- Hangs an exoskeleton's left leg from its pelvis on a fore-and-aft hinge. Ten a year.
- Datum: hinge axis; x outward, y rearward from the hip axis, z up.
- Pelvis: vertical face at x −7, from y 14 and z 27.6 to 67.6. M6 threads at y 26 and 44, z 36.6 and 58.6; 6 mm dowels at y 20 and 48, z 47.6.
- Leg's fork: lugs' inner faces at y −24 and 44, floor at z −13, 12 mm pin.
- Flanged plain bushes, 14 mm outside, flanges 1 mm thick.
- An elastic block on the fork, x −26 to −14, y −22 to 42, top at z −1, holds the pelvis level on one leg: 8.3 kN upward, a 166 N·m moment.
- The leg swings 10° each way and must then stop on metal.
- The hip drive's torque, up to 96 N·m about the x axis, also passes from the fork to the pelvis.

One leg's stance sets the shape: 8.3 kN comes up 20 mm inboard of the pin and has to reach a face above it.

A ledge 12.2 mm thick reaches inboard over the elastic block and squeezes it by 0.2 mm, so there is no slack. Above it a 17 mm web rises to the pelvis. At its narrowest, about 61 mm, 166 N·m bends it to about 57 MPa. The root on the web's outer side is rounded to 5 mm and the one under the ledge to 2 mm, because this load returns at every step.

The hinge barrel is 65.8 mm long, which leaves 0.2 mm between the lugs with both bush flanges in. Its underside has two lands sloped at 10°, so at each end of the swing one lies flat on the fork's floor instead of striking with an edge.

It is milled from 6061 plate. The screw heads are sunk into the web, and the dowels carry the shear.

The part in FreeCAD (millimetres):

```python
"""Left pelvis horn. z is measured from the floor here: the hinge axis lies at x 0, z 972.4."""

import math
import FreeCAD as App
import Part
from FreeCAD import Vector

THIGH, SHANK, ANKLE_Z = 370, 385, 182
HIP_BEND, KNEE_BEND = 22.5, 29  # as parked, with the soles level
ANKLE_BEND = KNEE_BEND - HIP_BEND
HIP_Z = ANKLE_Z + THIGH * math.cos(math.radians(HIP_BEND)) + SHANK * math.cos(math.radians(ANKLE_BEND))
HIP_ROLL = 10
CLEAR = {3: 3.4, 4: 4.5, 5: 5.5, 6: 6.6, 8: 9}
PIN_PRESS = 0.03
FORK_SEAT = 42
FORK_BAR = 11
FORK_R = 13
FORK_Y = 10
FORK_L = 92
FORK_LUG = 12
FORK_ENDS = (FORK_Y - FORK_L / 2, FORK_Y + FORK_L / 2)
ROLL_BUSH = 14
ROLL_Y = FORK_SEAT + FORK_BAR + FORK_R
ROLL_Z = HIP_Z + ROLL_Y
HORN_T, HORN_WEB, HORN_SEAT, HORN_LAND, HORN_ENDS = 24, (-7, 10), 3.5, 6, (FORK_ENDS[0] + FORK_LUG + 1.1, FORK_ENDS[1] - FORK_LUG - 1.1)
ROLL_SPRING = 12
ROLL_REACH = 26
ROLL_SQUEEZE = 0.2
WEB_COVE, LEDGE_COVE = 5, 2  # at the roots of the horn's web and ledge
BOW_Z = (1000, 1040)
BOW_Y = (122, 160)
BOW_FRONT = 14
HORN_SCREWS = [(y, z) for y in (26, 44) for z in (1009, 1031)]
HORN_DOWEL = 6
HORN_DOWELS = [(20, 1020), (48, 1020)]
SIDE = App.Placement(Vector(0, 0, 0), App.Rotation(Vector(1, 1, 1), 120))  # sketch (y, z), along +x
FRONT = App.Placement(Vector(0, 0, 0), App.Rotation(Vector(1, 0, 0), 90))  # sketch (x, z), along -y


def outline(corners):
    """A face through corners (x, y) or (x, y, radius)."""
    points = [Vector(c[0], c[1], 0) for c in corners]
    starts, ends, arcs = [], [], []
    for i, c in enumerate(corners):
        p = points[i]
        if len(c) > 2 and c[2]:
            r = c[2]
            u = (points[i - 1] - p).normalize()
            v = (points[(i + 1) % len(points)] - p).normalize()
            half = u.getAngle(v) / 2
            start, end = p + u * (r / math.tan(half)), p + v * (r / math.tan(half))
            middle = p + (u + v).normalize() * (r / math.sin(half) - r)
            arcs.append(Part.Arc(start, middle, end).toShape())
        else:
            start = end = p
            arcs.append(None)
        starts.append(start)
        ends.append(end)
    edges = []
    for i, arc in enumerate(arcs):
        if arc:
            edges.append(arc)
        edges.append(Part.LineSegment(ends[i], starts[(i + 1) % len(starts)]).toShape())
    return Part.Face(Part.Wire(edges))


def oblong(x0, y0, x1, y1, r=0):
    return outline([(x0, y0, r), (x1, y0, r), (x1, y1, r), (x0, y1, r)])


def slab(sketch, a, b, plane):
    """Extrudes a sketch from a to b along the plane's normal."""
    return sketch.translated(Vector(0, 0, a)).extrude(Vector(0, 0, b - a)).transformed(plane.toMatrix())


def holes(d, spots, a, b, plane):
    """Round holes from a to b along the plane's normal."""
    return [Part.makeCylinder(d / 2, abs(b - a), Vector(x, y, min(a, b))).transformed(plane.toMatrix()) for x, y in spots]


def rocker_depth(gap, half, angle):
    """How far a flat of that half width hangs below its pivot if its edge meets a face at that angle."""
    return (gap - half * math.sin(math.radians(angle))) / math.cos(math.radians(angle))


HORN_FOOT = ROLL_Z - rocker_depth(FORK_R, HORN_T / 2 - HORN_LAND, HIP_ROLL)
HORN_STEP, HORN_LEDGE = ROLL_Z + 11, ROLL_Z - FORK_R + ROLL_SPRING - ROLL_SQUEEZE


def make_left_pelvis_horn():
    """Its ledge bears on the roll spring. At each end of the roll one of the two slanted lands of its underside lies flat on the fork."""
    (front, back), edge = HORN_ENDS, ROLL_Z - rocker_depth(FORK_R, HORN_T / 2, HIP_ROLL)
    half, ledge = [(HORN_T / 2 - HORN_LAND, HORN_FOOT), (HORN_T / 2, edge)], [(-HORN_T / 2, HORN_LEDGE, LEDGE_COVE), (-ROLL_REACH, HORN_LEDGE), (-ROLL_REACH, HORN_STEP)]
    part = slab(outline([(front, ROLL_Z), (back, ROLL_Z), (back, ROLL_Z + 26, 8), (54, ROLL_Z + 26, 2), (54, BOW_Z[1], 4), (BOW_FRONT - 8, BOW_Z[1], 12), (front, HORN_STEP)]), HORN_WEB[0], HORN_T / 2, SIDE)
    part = part.cut(slab(oblong(HORN_WEB[1], HORN_STEP, ROLL_REACH, BOW_Z[1] + WEB_COVE, WEB_COVE), -BOW_Y[0], -front, FRONT))
    part = part.fuse(slab(outline([(-x, z) for x, z in half] + ledge + [(HORN_T / 2, HORN_STEP)] + half[::-1]), -back, -front, FRONT)).removeSplitter()
    cuts = holes(ROLL_BUSH, [(0, ROLL_Z)], -front, -back, FRONT)  # flanged bushes, 14 H7
    cuts += holes(CLEAR[6], HORN_SCREWS, *HORN_WEB, SIDE)
    cuts += holes(11, HORN_SCREWS, HORN_SEAT, HORN_WEB[1], SIDE)
    cuts += holes(HORN_DOWEL - PIN_PRESS, HORN_DOWELS, *HORN_WEB, SIDE)
    return part.cut(cuts).removeSplitter()


result = make_left_pelvis_horn()
Part.show(result)
```
